The front half of a robotic sailboat's deck needs a skin over its 9 mm wooden frame, which leaves gaps up to 293 mm long. In mm aft of a zero 6 mm ahead of the hull's blunt stem, and off the centreline (plus is starboard), the hull's edge runs through (6, 24), (250, 97), (500, 170), (800, 243), (1100, 291) and (1390, 317), where the aft half starts. Hatches open 280 × 240 at (740, 0) and 150 × 120 at (1225, ±150). Shroud straps, 20 across by 3, pass at (894.5, ±222), (1008.5, ±235) and (1083.5, ±252). Bolts pass at (52, ±11), M5; (548, −89), (548, −41), (937.6, 17.8) and (942.4, −17.8), M4; (1180, 0) and (1245, 0), M8. A 2 mm sheet rises at (940, 0), its block pushing up 860 N. M4 screws enter 8 mm inserts in the frame at (148, 0), (1015 ± 22, ±22) and round the hatches: from the large one's middle at (±152, ±132), (±155, 0), (±155, ±67.5), (±31, ±135) and (±93, ±135), and from each small one's at (±87, ±72), (±90, 0) and (±30, ±75). Sun, spray; one a year.

The frame does the carrying, so the skin can be thin: 3 mm marine plywood, laser-cut in one piece, bonded down and painted white. Its edge runs 3 mm outside the hull's skin.

The screw holes are 4.5 mm. They pass an M4 screw but not the 8 mm insert below, so the bonded deck helps to hold each insert down when its screw is tightened.

Hatch openings have 20 mm corner radii. The shroud slots are 6 mm wide with 22 mm of straight side, which leaves room round a 20 × 3 mm strap for sealing. The sheet gets a 6.5 mm hole. Its block bears on the frame's underside, so the 860 N goes into frame and deck together and not into the thin skin alone.

CAD program (CadQuery, mm):

```python
"""Fore deck."""

import math
import cadquery as cq

END_RADIUS = 8
LINES = [(6, 24, 340, 27, 8), (250, 97, 346, 68, 65), (500, 170, 349, 132, 100), (800, 243, 348, 211, 112), (1100, 291, 341, 268, 108),
         (1400, 318, 328, 302, 96), (1700, 328, 309, 316, 84), (2000, 321, 284, 313, 72), (2250, 305, 257, 300, 60), (2494, 282, 225, 280, 48)]
STEM, TRANSOM = LINES[0][0], LINES[-1][0]
PLY, HEAVY_PLY = 6, 9
MAST_BULKHEAD_X = 1010
MID_X = 1386
KEEL_FLOOR_X = 1085
SHELF_X = (660, 920)
TRAY_X = (1475, 1785)
FLOORS = [SHELF_X[0] + 15, SHELF_X[1] - 15 - HEAVY_PLY, TRAY_X[0] + 35, TRAY_X[1] - 35 - PLY]
DECK_T = 3
DECK_OUT = 3
DECK_JOINT = MID_X + HEAVY_PLY / 2
HATCHES = {"fore": ([(740, 0)], 280, 240), "keel": ([(1225, -150), (1225, 150)], 150, 120), "mid": ([(1595, 0)], 330, 300), "aft": ([(2340, 0)], 120, 340)}
HATCH_SCREW_LAND = 15
HATCH_PITCH = 75
PANEL_X = 2045
PANEL_SCREWS = [(PANEL_X + x, y) for x in (-198, 198) for y in (-270, 0, 270)]
KEEL_BOLTS = (1180, 1245)
WINCH_Y = -77
DRUM_Z = 17
GROOVE_Z = 17
MAIN_POST_X = 1811
JIB_POST_X = 940
POST_BOLT_Y = 18
SHEAVE_R = 12
TURN_X = (2436, 548)
TURN_BOLT_Y = 24
MAST_X = 1015
STEP_SCREW = 22
CHAIN_W = 20
CHAIN_T = 3
CHAIN_FRAMES = [(FLOORS[1], 222), (MAST_BULKHEAD_X, 235), (KEEL_FLOOR_X, 252)]
BACKSTAY_X = 2468
PUCK_X, PUCK_Y = 2456, 235
STAFF_X = 2462
STAFF_Y = 58
STEM_BOLTS = [(52, -11), (52, 11)]
HEEL_SCREW = (148, 0)
SOCKET_HOLE = 13.2
SOLAR_SOCKET = (1782, -235)
SWITCH_AT = (1700, -270)
SIDES = (-1, 1)
LEADS_Y = [WINCH_Y + DRUM_Z + GROOVE_Z, WINCH_Y + DRUM_Z - GROOVE_Z]
TURNING_BLOCKS = [(x, y + SHEAVE_R) for x, y in zip(TURN_X, LEADS_Y)]
POSTS = [cq.Location((x, 0, 0), (0, 0, 1), math.degrees(math.atan2(-y - 2 * SHEAVE_R, x - turn)))
         for x, turn, y in zip((MAIN_POST_X, JIB_POST_X), TURN_X, LEADS_Y)]
CHAINPLATES = [*(cq.Location((x - CHAIN_T / 2, s * y, 0)) for x, y in CHAIN_FRAMES for s in SIDES),
               cq.Location((BACKSTAY_X, 0, 0), (0, 0, 1), 90)]  # x points to the upright plywood below the deck that each is bolted to
STAFF = cq.Location((STAFF_X, STAFF_Y, 0))


def hatch_screws(name):
    _, length, width = HATCHES[name]
    x, y = length / 2 + HATCH_SCREW_LAND, width / 2 + HATCH_SCREW_LAND

    def between(half):
        count = math.ceil(2 * half / HATCH_PITCH)
        return [half * (2 * k / count - 1) for k in range(1, count)]
    return [(sx * (x - 3), sy * (y - 3)) for sx in SIDES for sy in SIDES] + [(s * x, b) for s in SIDES for b in between(y)] + [(a, s * y) for s in SIDES for a in between(x)]


HATCH_SCREWS = [(a + x, b + y) for name, (middles, _, _) in HATCHES.items() for a, b in middles for x, y in hatch_screws(name)]
STEP_SCREWS = [(MAST_X + sx * STEP_SCREW, sy * STEP_SCREW) for sx in SIDES for sy in SIDES]
INSERTS = HATCH_SCREWS + STEP_SCREWS + PANEL_SCREWS + [HEEL_SCREW]
POST_BOLTS = [(post * cq.Location((0, s * POST_BOLT_Y, 0))).toTuple()[0][:2] for post in (*POSTS, STAFF) for s in SIDES]
TURN_BOLTS = [(x, y + s * TURN_BOLT_Y) for x, y in TURNING_BLOCKS for s in SIDES]
DECK_HOLES = [*((*p, 4.5) for p in POST_BOLTS + TURN_BOLTS), *((*p, 5.5) for p in STEM_BOLTS),
              *((x, 0, 9) for x in KEEL_BOLTS), (MAIN_POST_X, 0, 6.5), (JIB_POST_X, 0, 6.5), *((PUCK_X, s * PUCK_Y, 13.5) for s in SIDES)]


def hull_lines(x):
    """Half beam, depth, bilge and rise at a station: the cubic through the four nearest rows."""
    near = sorted(LINES, key=lambda row: abs(row[0] - x))[:4]
    share = [math.prod((x - b[0]) / (a[0] - b[0]) for b in near if b is not a) for a in near]
    return [sum(k * row[i] for k, row in zip(share, near)) for i in (1, 2, 3, 4)]


def deck_plan(out, start=STEM):
    """The sheer in plan, so far outside the skin, from the stem to the deck's joint."""
    stations = [start - out, *(row[0] for row in LINES[1:-1]), TRANSOM + out]
    side = cq.Edge.makeSpline([
        cq.Vector(x, hull_lines(x)[0] + out * math.hypot(1, (hull_lines(x + 1)[0] - hull_lines(x - 1)[0]) / 2), 0)
        for x in stations
    ])
    radius = max(END_RADIUS + out, 1)

    def touch(x, r):
        """The side's parameter where a circle inside it, with its centre at x, touches it."""
        low, high = 0.0, 1.0
        for _ in range(50):
            d = (low + high) / 2
            if side.positionAt(d).x + r * side.tangentAt(d).y < x:
                low = d
            else:
                high = d
        return side.paramAt(high)

    sheer = side.trim(touch(stations[0] + radius, radius), touch(DECK_JOINT, 0))
    bow, joint = sheer.startPoint(), sheer.endPoint()
    corner = cq.Vector(stations[0], bow.y - radius * sheer.tangentAt(0).x, 0)
    rounding = cq.Edge.makeTangentArc(corner, cq.Vector(0, 1, 0), bow)
    return cq.Wire.assembleEdges([
        cq.Edge.makeLine(cq.Vector(corner.x, -corner.y, 0), corner),
        rounding,
        sheer,
        cq.Edge.makeLine(joint, cq.Vector(joint.x, -joint.y, 0)),
        sheer.mirror("XZ"),
        rounding.mirror("XZ"),
    ])


def deck_half(out):
    """The fore half of the deck, with the hatch openings, the chainplates' slots and the bolt holes."""
    half = cq.Workplane().add(deck_plan(out)).toPending().extrude(DECK_T)
    for middles, length, width in HATCHES.values():
        half = half.cut(
            cq.Workplane().pushPoints(middles).rect(length, width).extrude(DECK_T)
            .edges("|Z").fillet(20)
        )
    half = half.pushPoints(CHAINPLATES).slot2D(CHAIN_W + 2 + 6, 6, 90).cutBlind(DECK_T)
    for x, y, d in DECK_HOLES:
        half = half.pushPoints([(x, y)]).circle(d / 2).cutBlind(DECK_T)
    return half


panel = (
    deck_half(DECK_OUT)
    .pushPoints(INSERTS).circle(2.25).cutBlind(DECK_T)
    .pushPoints([SOLAR_SOCKET, SWITCH_AT]).circle(SOCKET_HOLE / 2).cutBlind(DECK_T)
)

result = panel
```
